- Shields a plastic warning box on a glass lifter from knocks against walls and scaffolding.
- Datum: the top of the bracket it stands on, midway between its two fixing holes. These are 6.6 mm, 96 mm apart, in 6 mm plate that can be reached from below.
- The box is 80 mm wide, centred, and reaches from 13 to 163 mm above the bracket. Its corners have a 5 mm radius. The outer face of its lid lies in the plane of the two holes.
- The lid must come straight off outward with the guard in place, and lamp and sound must not be covered.
- Allow a push of 300 N at the top, square to the lid.
- Outdoors. 200 a year.

A single hoop round the edge of the lid takes the knocks and leaves the lid free, where a plate or cage would have to come off for every battery. It is bent from 12 mm round S235 bar and painted.

The legs stand 96 mm apart, which leaves 84 mm between them for the 80 mm lid. The top bar's centre is 174 mm up, so its underside clears the box by 5 mm. The bends have a centreline radius of 18 mm, which still clears the box's corners. Half the bar's thickness stands out beyond the lid and meets a wall first.

Both ends are tapped M6, 15 mm deep, for screws from under the bracket, so no feet need welding. The tapped foot is the weakest section: 150 N x 174 mm on each leg, over 159 mm³, gives 164 MPa, below the steel's 235.

The part in build123d (millimetres):

```python
"""Guard."""

from math import acos, radians, sin, tan
from build123d import *

PITCH = {3: 0.5, 4: 0.7, 5: 0.8, 6: 1, 8: 1.25, 10: 1.5, 12: 1.75}
GUARD_D = 12
GUARD_W = 96
GUARD_H = 174
GUARD_R = 18


def strokes(corners):
    """A closed outline as lines (start, end) and arcs (start, middle, end)."""
    runs = []
    for k, corner in enumerate(corners):
        here = Vector(*corner[:2])
        back, on = ((Vector(*c[:2]) - here).normalized() for c in (corners[k - 1], corners[(k + 1) % len(corners)]))
        half = acos(max(-1, min(1, back.dot(on)))) / 2
        if len(corner) == 2:
            runs.append([here])
        elif corner[2] == "chamfer":
            runs.append([here + back * corner[3], here + on * corner[3]])
        else:
            leg, sag = corner[3] / tan(half), corner[3] / sin(half) - corner[3]
            runs.append([here + back * leg, here + (back + on).normalized() * sag, here + on * leg])
    found = [s for run, after in zip(runs, runs[1:] + runs[:1]) for s in (run, [run[-1], after[0]])]
    return [[(p.X, p.Y) for p in s] for s in found if (s[0] - s[-1]).length > 1e-6]


def outline(corners, plane=Plane.XZ):
    """The face inside an outline; on Plane.XZ its corners are (radius, height)."""
    edges = [(Edge.make_line if len(s) == 2 else Edge.make_three_point_arc)(*map(plane.from_local_coords, s)) for s in strokes(corners)]
    return Face(Wire(edges))


def drilled(d, depth, angle=140):
    """Half the section of a blind hole that runs from the origin toward -z and ends in the drill's point."""
    return [(0, 0), (d / 2, 0), (d / 2, -depth), (0, -depth - d / 2 / tan(radians(angle / 2)))]


def blind_holes(mouths, way, d, depth, tapped=0, pitch=0):
    """Drills blind holes along way; the first part of a tapped one has the thread's major diameter."""
    corners = drilled(d - pitch, depth)
    if tapped:
        corners[1:2] = [(d / 2, 0), (d / 2, -tapped), ((d - pitch) / 2, -tapped)]
    hole = Solid.revolve(outline(corners), 360, Axis.Z)
    return [Plane(mouth, z_dir=-Vector(way)).location * hole for mouth in mouths]


def tapped_holes(mouths, way, d, depth):
    """Blind metric threads, drilled one and a half pitches deeper."""
    return blind_holes(mouths, way, d, depth + 1.6 * PITCH[d], depth, PITCH[d])


def bent_bar(d, corners, radius):
    with BuildPart() as bar:
        with BuildLine() as path:
            FilletPolyline(*corners, radius=radius)
        with BuildSketch(Plane.XY.shift_origin(corners[0])):
            Circle(d / 2)
        sweep(path=path.line)
    return bar.part


GUARD_TAP = 15

ends = [(0, -GUARD_W / 2, 0), (0, GUARD_W / 2, 0)]
with BuildPart() as guard:
    add(bent_bar(GUARD_D, [ends[0], (0, -GUARD_W / 2, GUARD_H), (0, GUARD_W / 2, GUARD_H), ends[1]], GUARD_R))
    add(tapped_holes(ends, (0, 0, 1), 6, GUARD_TAP), mode=Mode.SUBTRACT)

result = guard.part
```
